Inside an aluminium barrel, two needle bearing cups are pressed into one bore of 15.98 mm. The first rests on a lip. The second must stop with exactly 7.7 mm between the two cups, and the part wanted here sets that distance.

The cups are 16 mm outside; their end faces are flat from 12.6 to about 15.4 mm diameter. A 12 mm steel pin turns through the middle and must never be touched.

In service the part carries nothing. During assembly it takes the push of the press; allow 1 kN. It stays in the greased barrel for the product's life. Quantity: 1,000 a year.

The spacer acts as a depth stop: the press pushes the second cup until it meets the ring, and no gauge is needed. So the length, 7.7 mm, is the size to hold. The ring is turned, drilled and parted from aluminium bar, and its second end is then faced to length.

An outside of 15.8 mm drops into the 15.98 mm bore without a press. The bore of 13 mm leaves 0.5 mm round the pin, and still 0.4 when the ring lies against one side.

The wall is 1.4 mm. Its end area is 63 mm², so 1 kN gives 16 MPa, far below the yield of 6061-T6. Steel would add weight for nothing.

CAD program (OpenSCAD, mm):

```openscad
// End spacer.

$fn = 96;

END_BARREL_H = 30;
BARREL_LIP = 2;
LIP_D = 13;
CUP_SUNK = 0.3;
CUP_D = 16;
CUP_L = 10;

eps = 0.01;

module ring(inner, outer, height) {
    difference() {
        cylinder(d = outer, h = height);
        translate([0, 0, -eps])
            cylinder(d = inner, h = height + 2 * eps);
    }
}

ring(LIP_D, CUP_D - 0.2, END_BARREL_H - BARREL_LIP - 2 * CUP_L - CUP_SUNK);
```
